R134a has to boil round the centrifuge's steel bowl to keep samples at 4 °C. Please design the tube that carries it; we build 2,000 machines a year.

Measure from the rotor's axis and the shelf under the chamber. The bowl is Ø217.6 outside, with a straight wall from 36 to 95 mm up. The rotor inside it spans 40 to 88 mm. A steel guard surrounds everything at radius 126. Two notches at its rear, 24 mm wide and 20 mm high, are centred about 27 mm right and 39 mm left.

Both connections lie 9.5 mm up and 172 mm behind the axis, and are brazed. On the right, a capillary with a Ø4.25 end enters the tube by 5.5 mm. On the left, the tube enters a suction pipe of 6.2 mm bore by 8 mm.

Foam is moulded round the tube afterwards. At rest in a 30 °C room the refrigerant stands at about 7 bar.

Copper conducts well, bends cold, and can be soldered to the bowl and brazed to its neighbours. The two joints set the tube: Ø6 outside for the 6.2 mm bore, and a 0.8 mm wall that leaves 4.4 mm for the capillary's end. At 7 bar the wall carries only 0.7 x 2.2 / 0.8 = 1.9 MPa.

Five turns at a pitch of 9.25 mm touch the bowl from 44 to 90 mm up, which is about the rotor's height. They give 5 x π x 0.224 = 3.5 m of tube against the wall.

The inlet joins the lowest turn. The outlet leaves the top one and must come down outside all five. At 39 mm left, its centre is 118.4 mm from the axis and the turns' is 111.8 mm, so the tubes clear each other by 0.6 mm, or by 0.4 mm in the outlet's upper bend, which passes the nearest turn at only 38 mm left. At 27 mm they would collide.

Bends have a radius of 12.5 mm, about two diameters. Both tails end straight, ready for brazing.

The part in FreeCAD (millimetres):

```python
"""Evaporator. The rotor's axis is x = y = 0, y points to the rear, and the top of the shelf lies at z = 112."""

import FreeCAD as App
import Part
from FreeCAD import Vector
import math

BOWL_R = 108
BOWL_T = 0.8
COIL_D, COIL_WALL, COIL_Z, COIL_PITCH, COIL_TURNS, COIL_BEND = 6, 0.8, 156, 9.25, 5, 12.5
COIL_R = BOWL_R + BOWL_T + COIL_D / 2
COIL_IN, COIL_OUT, TAIL_Z, TAIL_Y = 27, -39, 121.5, 172  # its two tails run back to the cooling unit, and are brazed there
SOCKET = 8
UP = Vector(0, 0, 1)


def bent(corners, radius):
    """Straights through the corners, with a bend of this radius at each."""
    edges = []
    start = corners[0]
    for a, b, c in zip(corners, corners[1:], corners[2:]):
        u, v = (b - a).normalize(), (c - b).normalize()
        half = u.getAngle(v) / 2
        back = radius * math.tan(half)
        first, last = b - u * back, b + v * back
        middle = b + (v - u).normalize() * (radius / math.cos(half) - radius)
        edges += [Part.LineSegment(start, first).toShape(), Part.Arc(first, middle, last).toShape()]
        start = last
    return edges + [Part.LineSegment(start, corners[-1]).toShape()]


def pipe(path, start, direction, d, wall):
    outer = Part.Wire(Part.makeCircle(d / 2, start, direction))
    inner = Part.Wire(Part.makeCircle(d / 2 - wall, start, direction))
    return path.makePipeShell([outer], True, False).cut(path.makePipeShell([inner], True, False))


def evaporator_path():
    coil = Part.makeHelix(COIL_PITCH, COIL_PITCH * COIL_TURNS, COIL_R)
    coil.Placement = App.Placement(Vector(0, 0, COIL_Z), App.Rotation(UP, 90))
    bottom = Vector(0, COIL_R, COIL_Z)
    top = bottom + UP * (COIL_PITCH * COIL_TURNS)
    a, b = bottom + Vector(COIL_IN, 0, 0), top + Vector(COIL_OUT, 0, 0)
    inlet = bent([Vector(a.x, TAIL_Y, TAIL_Z), Vector(a.x, a.y, TAIL_Z), a, bottom], COIL_BEND)
    outlet = bent([top, b, Vector(b.x, b.y, TAIL_Z), Vector(b.x, TAIL_Y + SOCKET, TAIL_Z)], COIL_BEND)
    return Part.Wire(inlet + coil.Edges + outlet)


result = pipe(evaporator_path(), Vector(COIL_IN, TAIL_Y, TAIL_Z), Vector(0, -1, 0), COIL_D, COIL_WALL)
Part.show(result)
```
